Please design the drum of an outer-rotor motor for a cargo drone. It carries the magnets and closes their magnetic circuit.

Heights from the underside of the motor's fixed floor disc:
- floor disc, 142 mm across, 0 to 1.5 mm; it stands still
- magnet ring, 140.9 mm outside, 7 to 31 mm, bonded into your part; 42 poles, about 0.8 T at its surface
- bell cap, 147 mm across, its underside at 37 mm, with a 140.9 mm spigot reaching down to 33 mm, also bonded

The drum turns at up to 2,700 rpm in the rain, and hands will touch its rim when the craft is parked. Keep spray out of the gap above the floor disc as far as you can. 640 a year.

Closing the magnetic circuit calls for iron, so the drum is plain S355 steel, turned and painted against rust.

Its wall follows from the flux. At 141 mm diameter a pole is 10.5 mm wide, and half its flux returns each way: 5.3 mm x 0.8 T / 3 mm = 1.4 T, below where steel saturates. A 1.5 mm wall would see 2.8 T. With a 141 mm bore for magnets and spigot, 3 mm brings the outside to 147 mm, flush with the cap. This bore is masked when the drum is painted: magnets and spigot have only 0.05 mm all round for the adhesive, and a coat of paint would fill that. Adhesive is also wiped over the steel left bare beside them, against rust.

The ring is 37 mm high, so it reaches down to the floor disc's underside and shields the gap from spray. There the lowest 6 mm are opened to 144 mm, which leaves 1 mm all round the standing disc. The upper bore has a 0.4 mm chamfer to lead the spigot in, and the rims are broken by 0.3 mm for the hands.

The part in FreeCAD (millimetres):

```python
"""Rotor ring. The magnets' back iron, and the motor's drum; below the magnets it is only a skirt. The floor disc's underside is at z = 75."""

import FreeCAD as App
import Part
from FreeCAD import Vector

EDGE_BREAK = 0.3  # at 45 degrees, on the drum's rims
MOTOR_D = 147
MOTOR_FROM = 75
RING_ID = 141
RING_TOP = 112
SKIRT_ID = 144
SKIRT_TOP = 81


def bore_mouths(part, d):
    mouths = [e for e in part.Edges if isinstance(e.Curve, Part.Circle) and abs(e.Curve.Radius - d / 2) < 0.001]
    return sorted(mouths, key=lambda e: e.CenterOfMass.z)


base = Vector(0, 0, MOTOR_FROM)
ring = Part.makeCylinder(MOTOR_D / 2, RING_TOP - MOTOR_FROM, base)
ring = ring.cut(Part.makeCylinder(RING_ID / 2, RING_TOP - MOTOR_FROM, base))
ring = ring.makeChamfer(0.4, [bore_mouths(ring, RING_ID)[-1]])
ring = ring.cut(Part.makeCylinder(SKIRT_ID / 2, SKIRT_TOP - MOTOR_FROM, base))
ring = ring.makeChamfer(EDGE_BREAK, [*bore_mouths(ring, MOTOR_D), bore_mouths(ring, SKIRT_ID)[0]])

result = ring
Part.show(result)
```
